A robot's tool motor drives a strain-wave gear directly, its shaft carrying the gear's cam, so motor and gear must be coaxial within about 0.015 mm and the grease kept out of the motor. Take the reducer's end face as datum: its mouth is Ø32, its flange Ø60, six M3 clamping screws pass it on Ø54, and an O-ring of 42 mm bore lies in the face. Behind the datum, the wrist's front face is at 6 mm with a Ø44 bore, and the motor's flange at 8 mm, with a Ø20 pilot 2.5 high, a 5 mm shaft and two M3 threads at 16 mm radius, opposite each other and, seen from the gear, 15° clockwise from two of the clamping screws; a 5 x 22 x 7 shaft seal must fit in between. We need 1,000 a year.

Coaxiality decides this part. It is turned from 6061-T6, with the spigot for the reducer's mouth and the seats for motor and seal all cut in one chucking. The reducer's mouth is H6 and the motor's pilot h5. An h5 spigot and an H6 seat would leave up to 0.027 and 0.022 mm of play, so the motor could sit 0.025 mm off the gear's axis and miss the 0.015 mm. The spigot is therefore Ø32 m5 and the motor seat Ø20 K6, drawn at Ø32.014 and Ø19.996. Their play is at most 0.007 and 0.011 mm, which keeps the motor within 0.009 mm of the gear's axis. At the other end of the limits they are 0.020 and 0.011 mm tight; the six clamping screws then draw the spigot home, and the motor's two screws its pilot.

The seal goes in from the gear side, into a Ø22 bore 7 mm deep, and stops on the shoulder where the bore narrows to the motor's seat.

The rim is Ø59.7, smaller than the reducer's flange, so that whatever surrounds the flange cannot push the adapter off centre. A Ø43.96 step enters the wrist.

The motor's two screws go in from the gear side. Their heads sink into wells 5.5 mm deep from the spigot's end, below the clamping face. The wells end at 19 mm radius, inside the O-ring, so those screws need sealant.

The part in build123d (millimetres):

```python
"""J6 adapter."""

import math
from typing import NamedTuple
from build123d import *

PITCH = {2.5: 0.45, 3: 0.5, 4: 0.7, 5: 0.8, 6: 1.0, 8: 1.25, 10: 1.5}
CLEAR = {2.5: 2.9, 3: 3.4, 4: 4.5, 5: 5.5, 6: 6.6, 8: 9, 10: 11}
CENTRE = ((0, 0),)


def polar(r, *angles):
    return tuple((r * math.cos(math.radians(a)), r * math.sin(math.radians(a))) for a in angles)


def bolt_circle(pcd, count):
    return polar(pcd / 2, *((k + 0.5) * 360 / count for k in range(count)))


class Motor(NamedTuple):
    watts: int
    square: float
    length: float
    pilot: float
    shaft: float
    shaft_length: float
    holes: tuple
    outlet: str
    grams: int


class Cup(NamedTuple):
    """A strain-wave unit with a crossed-roller bearing; reach runs from the flange's seat to the output face."""
    size: int
    ratio: int
    flange: float
    thick: float
    body: float
    reach: float
    screw: int
    holes: tuple
    hub: float
    hub_screw: int
    hub_holes: tuple
    hub_depth: float
    dowel: tuple
    dowel_holes: tuple
    mouth: float
    cord_bore: float
    cap: float
    grams: int


MOTOR = {
    "J1": Motor(80, 40, 94, 30, 8, 25, polar(23, 45, 225), "side", 620),
    "J2": Motor(100, 40, 101, 30, 8, 25, polar(23, 45, 225), "rear", 680),
    "J3": Motor(80, 40, 94, 30, 8, 25, polar(23, 45, 225), "rear", 620),
    "J4": Motor(50, 40, 87, 30, 8, 25, polar(23, 45, 225), "side", 530),
    "J5": Motor(50, 40, 87, 30, 8, 25, polar(23, 45, 225), "side", 530),
    "J6": Motor(30, 28, 74, 20, 5, 26, polar(16, 45, 225), "leads", 230),
}
SMALL_DOWEL = (3, 8)
DOWEL_FLOAT = 0.3  # room each way for a dowel in a radial slot; this reducer has no dowels
CUP = {
    "J2": Cup(20, 120, 93, 10, 72, 28, 5, bolt_circle(82, 8), 44, 6, bolt_circle(32, 8), 10, (4, 10), polar(18.5, 0, 180), 54, 58, 6, 980),
    "J3": Cup(17, 80, 79, 8, 63, 29, 4, bolt_circle(71, 8), 38, 5, bolt_circle(27, 6), 11, (4, 10), polar(15, 0, 180), 46, 50, 5, 680),
    "J5": Cup(14, 80, 64, 5, 50, 16, 3, bolt_circle(57, 6), 30, 3, bolt_circle(23, 6), 7, SMALL_DOWEL, polar(11.5, 0, 180), 38, 42, 5, 350),
    "J6": Cup(11, 50, 60, 6, 42, 24, 3, bolt_circle(54, 6), 36, 3, polar(14.5, 75, 105, 255, 285), 7, (), (), 32, 42, 6, 180),
}
PILOT_DEPTH = 2
J6_SEAL = (5, 22, 7)
# An m5 spigot in the reducer's H6 mouth and a K6 seat on the motor's h5 pilot, drawn near the middle of their limits: the motor sits within 0.009
# of the gear's axis and the cam, with up to 0.013 of play in its bore, within 0.016; H6/h5 at all three would allow 0.031
J6_SPIGOT_FIT, J6_PILOT_FIT = 0.014, 0.004
J6_MOTOR_SCREWS, ADAPTER_SEAT = polar(16, 135, 315), 3.5
SLIP = 0.04
WRIST_PILOT = 44
WAYS = {"+X": ((0, 1, 0), (1, 0, 0)), "-X": ((0, -1, 0), (-1, 0, 0)), "+Y": ((-1, 0, 0), (0, 1, 0)),
        "-Y": ((1, 0, 0), (0, -1, 0)), "+Z": ((1, 0, 0), (0, 0, 1)), "-Z": ((1, 0, 0), (0, 0, -1))}
CUT = Mode.SUBTRACT


def facing(way, x=0, y=0, z=0):
    """The plane through a point that looks along one of the piece's axes."""
    return Plane((x, y, z), *WAYS[way])


def outline(corners):
    """A polygon of (u, v) or (u, v, radius) corners."""
    points = [c[:2] for c in corners]
    turn = sum(a[0] * b[1] - a[1] * b[0] for a, b in zip(points, points[1:] + points[:1]))
    with BuildSketch() as s:
        Polygon(*(points if turn > 0 else points[::-1]), align=None)
        for u, v, radius in (c for c in corners if len(c) > 2):
            fillet(s.vertices().sort_by_distance((u, v, 0))[0], radius)
    return s.sketch


def prism(sketch, start, end, plane=Plane.XY, mode=Mode.ADD, taper=0):
    """Extrudes a sketch between two heights over a plane."""
    way = plane.z_dir * math.copysign(1, end - start)
    face = (plane.offset(start) * sketch).faces()
    extrude([f if f.normal_at().dot(way) > 0 else -f for f in face], abs(end - start), dir=way, taper=taper, mode=mode)


def turned(profile, plane=Plane.XY, mode=Mode.ADD):
    """Revolves (radius, height) corners about a plane's normal."""
    revolve(plane * (Plane.XZ * outline(profile)), Axis(plane.origin, plane.z_dir), mode=mode)


def rod(d, start, end, plane=Plane.XY, at=CENTRE, mode=Mode.ADD, end_d=None):
    """Round bosses or holes between two heights over a plane; end_d tapers them."""
    with Locations(*(plane.location * Pos(u, v, (start + end) / 2) for u, v in at)):
        if end_d is None:
            Cylinder(d / 2, abs(end - start), mode=mode)
        else:
            Cone(*((d / 2, end_d / 2) if end > start else (end_d / 2, d / 2)), abs(end - start), mode=mode)


class Bore(NamedTuple):
    """A machined round seat below a plane; cored is the hole that is there before, lead its entry chamfer. Seats with either a lead or fit are bored to H7."""
    name: str
    plane: Plane
    d: float
    depth: float
    cored: float = 0
    lead: float = 0
    fit: bool = False


class Holes(NamedTuple):
    """A pattern of holes below a plane: drill, tap (depth is the thread's), ream, slot (drilled, then milled out for a dowel), or sink (a counterbore)."""
    name: str
    plane: Plane
    at: tuple
    d: float
    depth: float
    kind: str = "drill"

    def drilled(self):
        """The drill's diameter, its depth at full diameter, and the length of its 140 degree point."""
        under, beyond = (PITCH[self.d], 2 * PITCH[self.d]) if self.kind == "tap" else (0.2, 1) if self.kind in ("ream", "slot") else (0, 0)
        d = round(self.d - under, 2)
        return d, self.depth + beyond, 0 if self.kind == "sink" else d / 2 * math.tan(math.radians(20))


class Pocket(NamedTuple):
    name: str
    plane: Plane
    sketch: Sketch
    depth: float


def dowel_slots(d, at):
    """Slots that point at the origin, a slip fit on their dowels across."""
    with BuildSketch() as s:
        for u, v in at:
            with Locations((u, v)):
                SlotCenterToCenter(2 * DOWEL_FLOAT, d + SLIP, rotation=math.degrees(math.atan2(v, u)))
    return s.sketch


def machine(features):
    """Cuts seats, pockets and holes into the part being built."""
    for f in features:
        if isinstance(f, Pocket):
            prism(f.sketch, -f.depth, 0, f.plane, CUT)
        elif isinstance(f, Bore):
            mouth = [(f.d / 2, -f.lead), (f.d / 2 + f.lead, 0)] if f.lead else [(f.d / 2, 0)]
            turned([(0, -f.depth), (f.d / 2, -f.depth), *mouth, (0, 0)], f.plane, CUT)
        else:
            if f.kind == "slot":
                prism(dowel_slots(f.d, f.at), -f.depth, 0, f.plane, CUT)
            else:
                rod(f.d, -f.depth, 0, f.plane, f.at, CUT)
            d, depth, tip = f.drilled()
            if depth > f.depth:
                rod(d, -depth, -f.depth, f.plane, f.at, CUT)
            if tip:
                rod(d, -depth, -depth - tip, f.plane, f.at, CUT, end_d=0)


class Round(NamedTuple):
    """A turned piece: outside and bore as (radius, z) with z rising, and what is drilled or milled after."""
    outside: list
    bore: list
    cuts: list = []


def steps(*lands, edge=0.4, inside=False):
    """A profile from (diameter, from, to) lands; ends and outer corners are broken by edge."""
    sign, points = -1 if inside else 1, []
    for k, (d, start, end) in enumerate(lands):
        r = d / 2
        before, after = (not 0 <= i < len(lands) or sign * (d - lands[i][0]) > 3 * edge for i in (k - 1, k + 1))
        points += [(r - sign * edge, start), (r, start + edge)] if before else [(r, start)]
        points += [(r, end - edge), (r - sign * edge, end)] if after else [(r, end)]
    return points


def j6_adapter():
    """Its spigot in the reducer's mouth and its seat for the motor's pilot centre the cam; its rim stays clear of the nose, the sleeve round the reducer's flange that the clamping screws hold."""
    unit, motor, spigot, (_, seal, width) = CUP["J6"], MOTOR["J6"], facing("-Z", z=-PILOT_DEPTH), J6_SEAL
    top, shoulder = unit.cap + PILOT_DEPTH, width - PILOT_DEPTH
    return Round(steps((unit.mouth + J6_SPIGOT_FIT, -PILOT_DEPTH, 0), (unit.flange - 0.3, 0, unit.cap), (WRIST_PILOT - SLIP, unit.cap, top)),
                 steps((seal, -PILOT_DEPTH, shoulder), (motor.pilot - J6_PILOT_FIT, shoulder, top), edge=0.3, inside=True),
                 [Holes("motor screw wells", spigot, J6_MOTOR_SCREWS, 6, PILOT_DEPTH + ADAPTER_SEAT, "sink"),
                  Holes("motor screws", spigot, J6_MOTOR_SCREWS, CLEAR[3], PILOT_DEPTH + top + 1),
                  Holes("nose screws", facing("-Z"), unit.holes, CLEAR[3], unit.cap + 0.5)])


piece = j6_adapter()

bore = piece.bore or [(0, piece.outside[0][1]), (0, piece.outside[-1][1])]
with BuildPart() as p:
    turned([*piece.outside, *bore[::-1]])
    machine(piece.cuts)

result = p.part
```
